We need the shaft that carries a tool disc outside a subsea servo and an encoder magnet inside it. Distances run inward from the disc end.

- Disc: square hole 5.7, corners R1.5, to 2.0; then a 1:5 taper bore, Ø7.88 at 7.0. An M4 countersunk screw reaches in to 7.4; its first 2 mm may be unthreaded.
- Polyethylene seal ring, Ø8 bore, between 9.0 and 11.2. It goes on from the disc end.
- Housing wall, bore 8.4, 11.2 to 12.6.
- Bearing 688 (bore 8, inner ring Ø10.6), 13.7 to 18.7.
- Pressed gear, bore 7, 18.7 to 25.1.
- A gear wheel beside the shaft, 25.4 to 29.0: its teeth come within 3.25 of the shaft's axis, and it goes in after the shaft, from the rear. Then a plate with a Ø7 hole round the shaft, 29.2 to 31.2. Then a second wheel beside the shaft, 36.2 to 37.7, whose teeth come within 3.7 of its axis.
- Bearing 695 (bore 5), 38.0 to 42.0, then spacer, shim and thrust bearing, bore 5, to 47.8.
- Pressed magnet carrier, bore 4 x 7.5 deep, from 48.5.

Peak torque is 2.5 N m, with 336 N sideways at the gear. The sea pushes inward with up to 380 N. The front end sits in salt water. 600 a year.

Seawater reaches the seal track, so the shaft is 316, turned and then ground on its seats, taper and track.

Diameters fall toward the tail: 8, 7, 6, 5, 4. Bearings and gear therefore go on from the rear, and nothing is pressed over the seal's track. A 10.2 collar stops the 688. The step from 6 to 5 at 37.0 passes the sea's push through a loose steel ring, 5 x 7 x 1, to the 695's inner ring. Directly against the bearing the step would be too low: the bearing's rounded corner takes 0.2 to 0.5 of its 0.5 height, which would leave at most 5.4 mm² (71 MPa at 380 N) and at worst no flat contact. The Ø5 is undercut 0.1 deep over its first 0.5, so that the loose ring lies flat on the step. The step carries 380 N / 6.9 mm² = 55 MPa, low for 316, and the bearing meets the loose ring on at least 8.0 mm² (47 MPa).

The loose ring is asked of the gear core's designer: bore 5 F7, which slides over the bearing's seat, and edges broken by 0.1 at most. It goes on from the rear just before the 695, and clears the second wheel's teeth by 0.2.

The gear's seat sees 37 MPa in shear at 2.5 N m, the Ø6 length behind it 59 MPa in bending, and the undercut 23 MPa in bending, all low for 316.

The taper starts at Ø6.94, so the seal ring slides on over it. A milled 5.6 square with 0.1 of play sets the disc's angle and leaves the torque to the taper. The M4 thread starts behind a 4.2 relief, 2.3 deep, which clears the screw's plain part as the taper draws up.

CAD program (FreeCAD, mm):

```python
"""Output shaft. z = 0 is the end at the disc, and the shaft runs toward -Z.

A station is a distance behind the housing's front face; add 0.5 for the brief's distance from the disc end.
"""

import math
import FreeCAD as App
import Part
from FreeCAD import Vector

LEAD_IN = 0.3
PITCH = {2: 0.4, 2.5: 0.45, 3: 0.5, 4: 0.7}
DRILL_POINT = 140
MOUTH = 0.1
SHAFT_D = 8
TAPER, TAPER_FROM, TAPER_TO = 1 / 5, 1.8, 7.1
SQUARE = 5.7
SQUARE_RADIUS = 1.5
SQUARE_PLAY = 0.1
SHAFT_FROM, SHAFT_THREAD = -0.5, 9
RELIEF_D, RELIEF_MOUTH_D, RELIEF_DEPTH = 4.2, 4.6, 2.3  # clears the head and the thread's run-out of the ISO 10642 screw
NOSE_AT = 12.3
MAIN_BEARING_AT = 13.2
CEILING = 18.2
DECK = 37.5
MAIN_BEARING, TAIL_BEARING = (8, 10.6, 16, 5), (5, 7.6, 13, 4)  # 688 and 695: bore, inner ring, outside, width
THRUST_BEARING = (5, 12, 4)
SLIP = 0.02
COLLAR_D, STUB_D, SEAT_SHORT, K5 = 10.2, 6, 0.2, 0.004  # K5: the middle of a k5 seat
STEP_RING, UNDERCUT, UNDERCUT_WIDTH = 1, 0.1, 0.5  # STEP_RING: thickness of the loose ring between the step and the tail bearing
OUTPUT_BORE, OUTPUT_PRESS, OUTPUT_HUB, OUTPUT_WIDTH = 7, 0.016, 0.4, 6
OUTPUT_AT, SPACER_AT = CEILING + OUTPUT_HUB, DECK + TAIL_BEARING[3]
CARRIER_AT, SHAFT_TO, CARRIER_BORE_D, CARRIER_PRESS = 48, 54, 4, 0.02


def half_section(*points):
    """The half section of a round piece, from (diameter, z) corners."""
    corners = [Vector(d / 2, 0, z) for d, z in points]
    return Part.Face(Part.makePolygon(corners + corners[:1]))


def point_length(d):
    return d / 2 / math.tan(math.radians(DRILL_POINT / 2))


def drilled_depth(size, depth):
    """Depth of a tap drill's full diameter under a blind thread."""
    return depth + 1.6 * PITCH[size]


def tapped(size, depth):
    """The room of a blind tapped hole, down from z = 0."""
    core, drilled = size - PITCH[size], drilled_depth(size, depth)
    section = half_section((0, 0), (size + 2 * MOUTH, 0), (size, -MOUTH), (size, -depth), (core, -depth), (core, -drilled), (0, -drilled - point_length(core)))
    return section.revolve(Vector(0, 0, 0), Vector(0, 0, 1), 360)


def taper_d(station):
    return SHAFT_D - (TAPER_TO - station) * TAPER


def shaft_tail():
    """(diameter, station) corners from the collar to the tail: seats of the main bearing, output gear, tail bearing, thrust bearing and carrier."""
    main, gear, tail, thrust, carrier = MAIN_BEARING[0] + K5, OUTPUT_BORE + OUTPUT_PRESS, TAIL_BEARING[0] + K5, THRUST_BEARING[0] - SLIP, CARRIER_BORE_D + CARRIER_PRESS
    c, main_end, gear_end, tail_end = LEAD_IN, CEILING - SEAT_SHORT, OUTPUT_AT + OUTPUT_WIDTH, SPACER_AT - SEAT_SHORT
    step, undercut = DECK - STEP_RING, TAIL_BEARING[0] - 2 * UNDERCUT
    return [(main, MAIN_BEARING_AT), (main, main_end - c), (main - c, main_end), (gear, main_end), (gear, gear_end - c), (gear - c, gear_end),
            (STUB_D, gear_end), (STUB_D, step), (undercut, step), (undercut, step + UNDERCUT_WIDTH), (tail, step + UNDERCUT_WIDTH), (tail, tail_end), (thrust, SPACER_AT), (thrust, CARRIER_AT - c), (thrust - c, CARRIER_AT),
            (carrier, CARRIER_AT), (carrier, SHAFT_TO - c), (carrier - c, SHAFT_TO)]


corners = [(0, TAPER_FROM), (taper_d(TAPER_FROM), TAPER_FROM), (SHAFT_D, TAPER_TO), (SHAFT_D, NOSE_AT), (COLLAR_D, NOSE_AT),
           (COLLAR_D, MAIN_BEARING_AT), *shaft_tail(), (0, SHAFT_TO)]
shaft = half_section(*[(d, SHAFT_FROM - station) for d, station in corners]).revolve(Vector(0, 0, 0), Vector(0, 0, 1), 360)

side, height = SQUARE - SQUARE_PLAY, TAPER_FROM - SHAFT_FROM
square = Part.makeBox(side, side, height, Vector(-side / 2, -side / 2, -height))
square = square.makeFillet(SQUARE_RADIUS, [e for e in square.Edges if e.BoundBox.ZLength > height / 2])
square = square.makeChamfer(LEAD_IN, [e for e in square.Edges if abs(e.CenterOfMass.z) < 1e-4])
shaft = shaft.fuse(square).removeSplitter()

shaft = shaft.cut(tapped(4, SHAFT_THREAD))
relief = half_section((0, 0), (RELIEF_MOUTH_D, 0), (RELIEF_D, -(RELIEF_MOUTH_D - RELIEF_D) / 2), (RELIEF_D, -RELIEF_DEPTH), (0, -RELIEF_DEPTH))
shaft = shaft.cut(relief.revolve(Vector(0, 0, 0), Vector(0, 0, 1), 360))

result = shaft.removeSplitter()
Part.show(result)
```
